- Pushes and pulls a robot's forearm from a crank at the shoulder.
- Datum: the crank's pin, with x toward the forearm's pin, 945 mm away. Both pins are Ø30.
- Each eye stands between two clamping faces, 58 mm apart. It holds two taper bearings, Ø55 × 17, whose cups stand 8 mm apart back to back, and outside them two seals, Ø55 × 6.
- Each eye swings in a fork, one on the crank and one on the forearm. The ears stand 62 mm apart and reach up to 59 mm round the pin. The rod swings from 25 to 155° off the line from its pin to the shoulder or the elbow.
- Load: ±53 kN along the pin line at the drive's peak, many swings a minute below that.
- Obstacle: with the arms stretched, the round foot of the lower arm, radius 155 mm, is centred at x = 362, 169 mm beside the pin line. It crosses the rod's middle plane.
- Yearly: 300.

A straight rod doesn't fit: the foot reaches to within 14 mm of the pin line. So the rod bows away from it, by 102 mm in the middle.

The bow costs bending: 53 kN × 0.102 m = 5.4 kN m in the middle. I give the rod 74 mm of depth and 90 of width, and open four windows along its middle, where bending stresses least. The two chords that remain are about 18 mm thick at the parting. The worst place is the eye end of the outer windows, with some 210 MPa at peak. That is an estimate to be tested; the iron yields at 320.

Ductile iron, sand cast, gives bow, windows and sunk web in one pour.

The eyes are 56 mm wide, 1 mm clear of each clamping face. An 8 mm shoulder in each keeps the cups apart, and each seat is 24 mm deep for cup and seal. The rod narrows to 52 mm shortly before them, so that it passes between the forks' ears.

The model, in CadQuery:

```python
"""Drive rod."""

from math import asin, cos, pi, sin

import cadquery as cq

LOWER_ARM = 945
DRAFT = 1.5
POCKET_DRAFT = 3
STOCK = 3
PAD = 2
LEAD_IN = 0.8
TIGHT = 0.04
ROD_BEARING_OD = 55
RIB = 4
ROD_RIB_BORE = 48
length, bow, depth, half, web, eye, blend = LOWER_ARM, 102, 74, 45, 34, 50, 90
ROD_WINDOWS, ROD_WINDOW_W = [(0.145, 0.25), (0.325, 0.44), (0.56, 0.675), (0.75, 0.855)], 40  # as shares of the bow's length
EYE_HALF, DRIVE_ROD_SWELL = 28, (74, 118)  # the drive rod thickens between these distances from each eye

bow_r = (length**2 / 4 + bow**2) / (2 * bow)
ends = [(0, 0, 0), (length, 0, 0)]


def rod_spine(share):
    """The point at a share of the bow's length."""
    angle = pi / 2 + asin(length / 2 / bow_r) * (1 - 2 * share)
    return length / 2 + bow_r * cos(angle), bow - bow_r + bow_r * sin(angle)


def strip(start, end, width, z):
    """A round-ended slot along the bow, drawn at height z."""
    return (
        cq.Workplane("XY", origin=(0, 0, z))
        .moveTo(*rod_spine(start))
        .threePointArc(rod_spine((start + end) / 2), rod_spine(end))
        .offset2D(width / 2)
    )


def lathe(profile):
    """A body of revolution about z from (diameter, z) corners."""
    return cq.Workplane("XZ").polyline([(d / 2, z) for d, z in profile]).close().revolve(360, (0, 0, 0), (0, 1, 0))


(neck, shank), wide = DRIVE_ROD_SWELL, EYE_HALF - PAD
widest = max(wide, half + 1)

# One half of the link, from the parting up: its side view, drafted, cut to its view from above, with rounded edges
side_view = (
    cq.Sketch()
    .face(strip(0, 1, depth, 0).val())
    .push([cq.Location(ends[0]), cq.Location(ends[1], (0, 0, 1), 180)])
    .circle(eye)
    .reset()
    .clean()
    .vertices()
    .fillet(blend)
    .reset()
)
plan = (
    cq.Workplane("XZ", origin=(0, 200, 0))
    .polyline(
        [
            (-70, -wide),
            (length + 70, -wide),
            (length + 70, wide),
            (length - neck, wide),
            (length - shank, half),
            (shank, half),
            (neck, wide),
            (-70, wide),
        ]
    )
    .close()
    .extrude(400)
    .edges("|Y")
    .filter(lambda e: 0 < e.Center().x < length)
    .fillet(30)
)
link = (
    cq.Workplane("XY")
    .placeSketch(side_view)
    .extrude(half + 1, taper=DRAFT)
    .intersect(plan)
    .edges("not |Y")
    .filter(lambda e: e.BoundingBox().zmin > wide - 1)
    .fillet(4)
)

# Web pocket and windows
link = link.cut(strip(0.115, 0.885, depth - 16, widest).extrude(web - widest, taper=6).faces("<Z").edges().fillet(3))
for start, end in ROD_WINDOWS:
    link = link.cut(strip(start, end, ROD_WINDOW_W + 2, widest).extrude(-widest, taper=POCKET_DRAFT))

# Eye pads. The flared root ends above PAD, so facing it there leaves a blunt rim.
pad_d = 2 * (eye - 7.5)
pad = lathe(
    [
        (0, wide - 2 * PAD),
        (pad_d + 5.2, wide - 2 * PAD),
        (pad_d + 5, wide - PAD / 2),
        (pad_d, wide + 1.3 * PAD),
        (pad_d - 0.2, EYE_HALF + STOCK),
        (0, EYE_HALF + STOCK),
    ]
)

# Facing of the pads, and bearing seats
face_d, seat_d = 2 * eye - 12, ROD_BEARING_OD - TIGHT
seat = lathe(
    [
        (0, EYE_HALF + 2 * STOCK),
        (face_d, EYE_HALF + 2 * STOCK),
        (face_d, EYE_HALF),
        (seat_d + 2 * LEAD_IN, EYE_HALF),
        (seat_d, EYE_HALF - LEAD_IN),
        (seat_d, RIB),
        (0, RIB),
    ]
)
for spot in ends:
    link = link.union(pad.translate(spot)).cut(seat.translate(spot))

link = link.mirror("XY", union=True)

# Shoulder bores
bores = (
    cq.Workplane("XY", origin=(0, 0, -RIB - STOCK))
    .pushPoints([(x, y) for x, y, _ in ends])
    .circle(ROD_RIB_BORE / 2)
    .extrude(2 * (RIB + STOCK))
)

result = link.cut(bores)
```
